- Keeps the outer ring of a servo motor's rear bearing in its seat when the rotor is pulled forward.
- Datum: the ring's front face, square to the shaft.
- Bearing: 72 mm outside with a 1 mm corner; its seal begins inside about 61.
- Aluminium hub round it: 95 across, its face 0.15 behind the datum. Four M4 threads on an 82 circle, 90° apart.
- In front: a 45 mm spacer turns on the shaft, and a brake disc turns 11 in front of the datum. Screw heads need 4 of that.
- Load: 640 N forward, from a 13 kg rotor in a 5 g shock. The screws may clamp with 3 kN each.
- Brake dust and some damp; burrs must not come loose near the bearing.
- 4,000 a year.

A flat ring does this, so it is laser cut from S355 plate. Tumbling takes off the burrs and zinc keeps off rust.

- The bore of 64 covers the outer ring's rim, with contact out to 70, but stays off the seal. It clears the turning spacer by 9.5 a side.
- The outside is 92, inside the hub's edge, with 2.75 of metal beyond the 4.5 screw holes.
- The bearing stands 0.15 proud of the hub, so the plate presses on the ring before it meets the aluminium.
- The screws pull 6 mm outside the contact, so they tip the plate like a disc spring. At about 1.5 kN each, its outer edge has crossed the 0.15 gap and rests on the hub. That is a tilt of 0.15 in 11, or 0.0136, and the stress at the bore is 210,000 × 0.0136 × 2 / 32, about 180 MPa.
- The other 1.5 kN bends the 11 mm between ring and outer edge: 1,500 × 6 × 5 / 11 is 4.1 N m, or about 125 MPa in some 12.5 mm of metal beside each hole. Even added together, the two stay under the yield of 355 MPa.
- The ring keeps at least 5/11 of the screws' 12 kN, over 5 kN. The 640 N shock is small beside that clamp.
- Plate and screw heads together take 8 of the 11 mm in front of the bearing.

CAD program (build123d, mm):

```python
"""Bearing plate."""

import math
from build123d import *

THREAD = {2.5: (0.45, 2.05, 2.9), 3: (0.5, 2.5, 3.4), 4: (0.7, 3.3, 4.5), 5: (0.8, 4.2, 5.5), 6: (1, 5, 6.6), 8: (1.25, 6.8, 9), 12: (1.75, 10.2, 13.5)}
PLATE = (92, 64, 4)  # holds the rear outer ring: outside, bore, thickness
PLATE_SCREW_R = 41


def polar(radius, degrees):
    return radius * math.cos(math.radians(degrees)), radius * math.sin(math.radians(degrees))


PLATE_BOLTS = [polar(PLATE_SCREW_R, 45 + 90 * k) for k in range(4)]

outside, bore, thickness = PLATE
with BuildPart() as plate:
    with BuildSketch():
        Circle(outside / 2)
        Circle(bore / 2, mode=Mode.SUBTRACT)
        with Locations(*PLATE_BOLTS):
            Circle(THREAD[4][2] / 2, mode=Mode.SUBTRACT)
    extrude(amount=thickness)

result = plate.part
```
